Behind a small drone camera sits this clamp, which keeps it tight in its housing through vibration and crashes. Take the housing's flat rear face, 14.4 mm wide and 19 mm high, as datum, with the camera's axis at its centre. The camera's body, 12.36 x 13.44 mm with 1.6 mm bevelled corners, stands 1 mm out of that face. Behind its shoulder a block 10.4 mm square runs 6.8 mm further back and carries the cable. Four 1.2 mm thread-forming screws come through the housing at (±5.4, ±8) and end 2.4 mm behind the face. The camera weighs 3 g. We build 300 craft a year.

The back must press on the camera's shoulder and never bottom on the housing first. It is a frame of powder-printed PA12, 2.1 mm thick, with the housing's 14.4 x 19 mm outline; at 300 a year it needs no tool.

A pocket 0.5 mm deep takes the end of the camera's body. The body stands 1 mm proud, so the frame stops 0.5 mm short of the housing. Powder printing holds the depths of this pocket and of the housing's only to about 0.2 mm each: with a gap of 0.2 mm the frame could bottom with up to 0.2 mm of slack at the camera, while from 0.5 mm at least 0.1 mm of gap remains. The opening is 10.8 mm square, which passes the 10.4 mm block and its cable and leaves a ledge on the shoulder about 0.8 mm wide at the sides and 1.3 mm at top and bottom. Behind the ledge 1.6 mm of nylon carries the clamping force.

The screws form their own threads in 0.9 mm pilot holes and engage 1.9 mm. They end 0.2 mm inside the rear face, so no point can reach the cable.

The model, in OpenSCAD:

```openscad
// Camera back. Clamps the camera's body into the housing.
//
// x runs backward along the camera's axis, y across and z up; the housing's rear face lies at x = 2.2.

$fn = 96;

CASE_W = 14.4;
CASE_H = 19;
CASE_SPLIT = 2.2;
CASE_BACK = 4.8;
CASE_NIP = 0.5;  // the back stands off the housing by more than both pockets' printing errors, so that its screws always clamp the camera
CASE_EDGE = 0.8;
CASE_SCREW = [5.4, 8];
CASE_PILOT = 0.9;
CAMERA_W = 12.36;  // DJI O4 camera module, 16.5 long with its lens
CAMERA_H = 13.44;
CAMERA_STEP = 3.2;
CAMERA_CORNER = 1.6;
CAMERA_REAR_W = 10.4;
PLAY = 0.2;  // a side, in printed and moulded pieces
eps = 0.01;

// Each point in all four quarters.
function four(points) = [for (p = points, sx = [-1, 1], sy = [-1, 1]) [sx * p[0], sy * p[1]]];

module camera_section(play = 0) {
    y = CAMERA_W / 2 + play;
    z = CAMERA_H / 2 + play;
    hull() {
        square([2 * y, 2 * (z - CAMERA_CORNER)], center = true);
        square([2 * (y - CAMERA_CORNER), 2 * z], center = true);
    }
}

CASE_SCREWS = four([CASE_SCREW]);

face = CASE_SPLIT + CASE_NIP;

module back() {
    rotate([90, 0, 90])
    difference() {
        translate([0, 0, face])
        linear_extrude(CASE_BACK - face)
        difference() {
            offset(r = CASE_EDGE)
            square([CASE_W - 2 * CASE_EDGE, CASE_H - 2 * CASE_EDGE], center = true);
            square(CAMERA_REAR_W + 2 * PLAY, center = true);
            for (p = CASE_SCREWS)
                translate(p) circle(d = CASE_PILOT);
        }
        translate([0, 0, face - eps])
        linear_extrude(CAMERA_STEP - face + eps)
        camera_section(PLAY);
    }
}

back();
```
